The rear axle housing of a model car sits 20 mm above its floor plate. Design the piece that fills that gap; the car uses two, one ahead of the axle and one behind, so 1600 a year.

The housing is 36 mm wide. In its underside it has M3 threads 8 mm deep, 15 mm each side of the centreline, in two rows: 26 mm ahead of the axle line and 21 mm behind it. The 3 mm floor can be drilled in line with them, and must stay flush below.

A crown gear hangs through the housing's open bottom. At the level of the housing's underside it reaches 16.4 mm from the axle line, both ways, and less further down. The worst load is 34 N upward at one wheel, 98 mm from the centreline. Expect dust and grit.

The housing needs a stiff spacer under each row of threads, so the support is a block 36 mm wide, 20 mm high and 6 mm thick, milled from 7075 plate.

Two 3.4 mm holes run down its full height. One long screw on each side goes from the floor through the support into the housing, and no thread is needed in the support itself. The wheel load tries to lift one side with 34 x (98 + 15) / 30 = 128 N, which an M3 screw carries easily.

The 6 mm thickness leaves 1.3 mm of metal on each face of the holes. Behind the axle it also leaves 21 - 3 - 16.4 = 1.6 mm to the gear. A 22 x 13 mm window takes out over a third of the weight. Each remaining column has about 33 mm² round its hole, so 1500 N of screw tension presses it with only 46 MPa.

CAD program (CadQuery, mm):

```python
"""Housing support.

z is the height above the road: the floor plate's top is at 10, the housing's underside at 30.
y = 0 is the support's own row of threads, not the axle line.
"""

import cadquery as cq

SIDES = (1, -1)
FLOOR_Z = 10
DECK_Z = 30
BULKHEAD_T = 6
HOUSING_W = 18
CORNER_X = 15

SUPPORT_HOLES = [(s * CORNER_X, 0) for s in SIDES]

window = cq.Workplane("XY").box(22, BULKHEAD_T, 13).edges("|Y").fillet(4)

# A plate that stands across the car.
result = (
    cq.Workplane("XY")
    .box(2 * HOUSING_W, BULKHEAD_T, DECK_Z - FLOOR_Z)
    .cut(window)
    .faces(">Z")
    .workplane(origin=(0, 0, 0))
    .pushPoints(SUPPORT_HOLES)
    .hole(3.4)
    .translate((0, 0, (FLOOR_Z + DECK_Z) / 2))
)
```
